Please design the cover that closes the top of a hanging lampholder and carries its weight up to the cord. Heights run from the body's top rim.

- An earth plate, 31.6 mm across and 2 mm thick, lies on the rim. The cover sits on it, takes its earth from it and must pass that on to the bush.
- A closing ring presses the cover's edge down. The ring's lip has a 29.8 mm bore.
- Body and plate share two opposite notches, 4 mm wide, starting 14.7 mm from the axis in the plate and 15 mm in the body. They are free to 2.4 mm below the rim. The cover must not turn.
- On top sits a threaded bush, 13.5 mm across, with an 11.6 mm spigot and eight 1 mm serrations on an 11.7 mm circle.
- Inside, an earth screw's head reaches 5.6 mm above the rim and 11.8 mm from the axis. Three cores need space to bend.

The load is a 60 N pull on the cord. The cover is visible, in gold-coloured metal; 30,000 a year.

A thin dome gives wiring space for little metal, so I draw it from 0.6 mm C260 brass, which forms deeply without cracking. It is then trimmed, pierced, polished and lacquered, on the dome's outside only. The flange, the hole's edge and the whole inside stay bare, so that earth passes from the plate through the cover to the bush.

The flange is 31.6 mm across, so the ring's lip overlaps it by 0.9 mm, except at the tabs. The dome starts at 28.4 mm and passes through the lip. It rises 10 mm on a 14.5 mm radius and clears the earth screw's head by more than 0.7 mm. The top is flat for the bush, with an 11.7 mm hole and eight notches to stop it turning.

Two tabs, 3.7 mm wide, are bent down from the flange through the plate and 1.9 mm into the body's notches. They key the cover with 0.3 mm of play and no extra piece. A 1 mm relief beside each tab keeps the bend from tearing the flange.

The model, in CadQuery:

```python
"""Cap. Two tabs, bent down from its flange, key it through the earth plate into the body's notches.

The body's top rim is at z = 32.4.
"""

import math

import cadquery as cq

NOTCH_W = 4
UPPER_TOP = 36
LIP_T = 1
DOME_D, DOME_R, DOME_FLAT, DOME_TOP = 28.4, 14.5, 14, 45
CAP_T, CAP_BEND, FLANGE_D = 0.6, 0.5, 31.6
TAB_W, TAB_END, TAB_RELIEF = 3.7, 30.5, 1
TAB_ROOT = FLANGE_D / 2 - CAP_T - CAP_BEND
FLANGE_TOP = UPPER_TOP - LIP_T
CAP_HOLE = 11.7
SERRATIONS = 8
SERRATION_D = 1

# Centre of the dome's arc, which runs from the edge of the flat to the flange
run, drop = (DOME_D - DOME_FLAT) / 2, DOME_TOP - FLANGE_TOP
chord = math.hypot(run, drop)
reach = math.sqrt(DOME_R**2 - (chord / 2) ** 2)
dome_x = (DOME_D + DOME_FLAT) / 4 - reach * drop / chord
dome_z = (DOME_TOP + FLANGE_TOP) / 2 - reach * run / chord


def bend_x(z, distance):
    """Where a bend's centre lies, at height z and this distance from the dome's centre."""
    return dome_x + math.sqrt(distance**2 - (z - dome_z) ** 2)


def on_dome(x, z, radius):
    """The point of the dome, at this radius, in line with a bend's centre."""
    scale = radius / math.hypot(x - dome_x, z - dome_z)
    return (dome_x + (x - dome_x) * scale, dome_z + (z - dome_z) * scale)


top_z = DOME_TOP - CAP_BEND - CAP_T
top_x = bend_x(top_z, DOME_R - CAP_BEND - CAP_T)
foot_z = FLANGE_TOP + CAP_BEND
foot_x = bend_x(foot_z, DOME_R + CAP_BEND)

cap = (
    cq.Workplane("XZ")
    .moveTo(CAP_HOLE / 2, DOME_TOP)
    .lineTo(top_x, DOME_TOP)
    .tangentArcPoint(on_dome(top_x, top_z, DOME_R), relative=False)
    .tangentArcPoint(on_dome(foot_x, foot_z, DOME_R), relative=False)
    .tangentArcPoint((foot_x, FLANGE_TOP), relative=False)
    .lineTo(FLANGE_D / 2, FLANGE_TOP)
    .lineTo(FLANGE_D / 2, FLANGE_TOP - CAP_T)
    .lineTo(foot_x, FLANGE_TOP - CAP_T)
    .tangentArcPoint(on_dome(foot_x, foot_z, DOME_R - CAP_T), relative=False)
    .tangentArcPoint(on_dome(top_x, top_z, DOME_R - CAP_T), relative=False)
    .tangentArcPoint((top_x, DOME_TOP - CAP_T), relative=False)
    .lineTo(CAP_HOLE / 2, DOME_TOP - CAP_T)
    .close()
    .revolve(360, (0, 0, 0), (0, 1, 0))
)

serrations = (
    cq.Workplane("XY", origin=(0, 0, DOME_TOP))
    .polarArray(CAP_HOLE / 2, 0, 360, SERRATIONS)
    .circle(SERRATION_D / 2)
    .extrude(-CAP_T)
)
cap = cap.cut(serrations)

notch_y = TAB_ROOT + NOTCH_W / 2
notches = (
    cq.Workplane("XY", origin=(0, 0, FLANGE_TOP))
    .pushPoints([(0, notch_y), (0, -notch_y)])
    .rect(TAB_W + 2 * TAB_RELIEF, NOTCH_W)
    .extrude(-CAP_T)
)
cap = cap.cut(notches)

outer, inner = CAP_BEND + CAP_T, CAP_BEND
bend_z = FLANGE_TOP - outer
diagonal = math.sqrt(0.5)
tab = (
    cq.Workplane("YZ")
    .moveTo(TAB_ROOT, FLANGE_TOP)
    .threePointArc(
        (TAB_ROOT + outer * diagonal, bend_z + outer * diagonal),
        (TAB_ROOT + outer, bend_z),
    )
    .lineTo(TAB_ROOT + outer, TAB_END)
    .lineTo(TAB_ROOT + inner, TAB_END)
    .lineTo(TAB_ROOT + inner, bend_z)
    .threePointArc(
        (TAB_ROOT + inner * diagonal, bend_z + inner * diagonal),
        (TAB_ROOT, FLANGE_TOP - CAP_T),
    )
    .close()
    .extrude(TAB_W / 2, both=True)
)

result = cap.union(tab).union(tab.mirror("XZ"))
```
